This pinion takes the elbow motor's torque to the two crank gears at the far end of a cycloidal reducer. Depths are from the reducer's upper face, on its axis.

- Motor: its face is 30 mm above. The shaft is 16 mm across and 32 mm long, with a 5 mm key and an M5 thread in its end. The motor's pilot stands 3 mm proud of its face.
- Crank gears: module 1, 52 teeth, 20°, 34 mm from the axis, 59.3 to 69 mm deep.
- Way through: 31 mm bore to 24 mm deep, then 21 mm clear between the moving discs to 46 mm, then 31 mm again to 59 mm. The grease room ends at 77 mm.

Peak torque is 10 N m, shared by both gears, at up to about 4,100 rpm, in grease, reversing constantly. 120 a year.

A centre distance of 34 mm with 52 teeth of module 1 leaves 16 teeth for the pinion. At peak each mesh carries 10 / 0.008 / 2 = 625 N. Over 9 mm of shared face that is 625 / (9 × 1 × 0.3) = 230 MPa at the root, with constant reversal, so the pinion is 16MnCr5, turned, hobbed, case hardened and ground.

It is one piece, 94 mm long. The hub is 27 mm across and fits over the motor shaft. Below it the stem drops to 18 mm to pass the discs. Behind the teeth a 12.9 mm neck, just under root size, lets hob and grinding wheel run out. The neck sees only about 24 MPa in torsion.

The key drives. A long M5 screw through the 5.5 mm bore pulls the pinion onto the shaft's end; its head stops 2 mm short of the grease room's floor. The keyway ends in a 6 mm cross hole, where the slotting tool runs out.

The part in CadQuery (millimetres):

```python
"""J3 pinion."""

import math
import cadquery as cq

LEAD = 0.6  # lead-in chamfer
MODULE, TEETH, BACKLASH = 1, 16, 0.08
HUB = 27
SHAFT, OUT, KEY = 16, 32, 5  # motor shaft
SCREW_HOLE = 5.5
MOTOR_WALL = 30
CASE_L = 60
GEAR_Z = (59.3, 69)
PINION_TOP, PINION_NECK, KEYWAY_END = 24, 46, 3


def polar(r, degrees):
    return r * math.cos(math.radians(degrees)), r * math.sin(math.radians(degrees))


def toothed(module, teeth, backlash, z):
    """The outline of an involute spur gear, 20 degrees, with a tooth on +x."""
    pitch = module * teeth / 2
    base, root, tip = pitch * math.cos(math.radians(20)), pitch - 1.25 * module, pitch + module
    involute = lambda r: math.degrees(math.tan(math.acos(base / r)) - math.acos(base / r))
    half = lambda r: 90 / teeth - math.degrees(backlash / 2 / pitch) + involute(pitch) - involute(r)
    flank = (base + tip) / 2
    gear = cq.Workplane("XY", origin=(0, 0, z)).moveTo(*polar(root, -half(base)))
    for k in range(teeth):
        middle = 360 * k / teeth
        if k > 0:
            gear = gear.lineTo(*polar(root, middle - half(base)))
        gear = (
            gear.lineTo(*polar(base, middle - half(base)))
            .threePointArc(polar(flank, middle - half(flank)), polar(tip, middle - half(tip)))
            .lineTo(*polar(tip, middle + half(tip)))
            .threePointArc(polar(flank, middle + half(flank)), polar(base, middle + half(base)))
            .lineTo(*polar(root, middle + half(base)))
        )
    return gear.close()


tip = MODULE * (TEETH + 2) / 2
neck = MODULE * (TEETH - 2.5) / 2 - 0.3
end, floor, r = -GEAR_Z[1] - 1, MOTOR_WALL - OUT, SHAFT / 2

# The turned body, with the bore for the motor shaft
body = (
    cq.Workplane("XZ")
    .polyline([
        (0, -CASE_L), (neck, -CASE_L), (neck, -PINION_NECK), (tip, -PINION_NECK), (tip, -22),
        (HUB / 2, -17), (HUB / 2, PINION_TOP - LEAD), (HUB / 2 - LEAD, PINION_TOP),
        (r + LEAD, PINION_TOP), (r, PINION_TOP - LEAD), (r, floor), (0, floor),
    ])
    .close()
    .revolve(360, (0, 0), (0, 1))
)

gear = toothed(MODULE, TEETH, BACKLASH, end).extrude(-CASE_L - end)
screw_hole = cq.Workplane("XY", origin=(0, 0, end)).circle(SCREW_HOLE / 2).extrude(floor - end)

# A DIN 6885 keyway toward +x in the bore
keyway = cq.Workplane("XY", origin=(r - 1, 0, KEYWAY_END)).box(
    1 + 0.4 * KEY + 0.2, KEY, PINION_TOP - KEYWAY_END, centered=(False, True, False)
)

# run-out for the slotting tool
run_out = cq.Workplane("YZ", origin=(r - 1.5, 0, KEYWAY_END)).circle((KEY + 1) / 2).extrude(HUB / 2 - r + 2.5)

result = body.union(gear).cut(screw_hole).cut(keyway).cut(run_out)
```
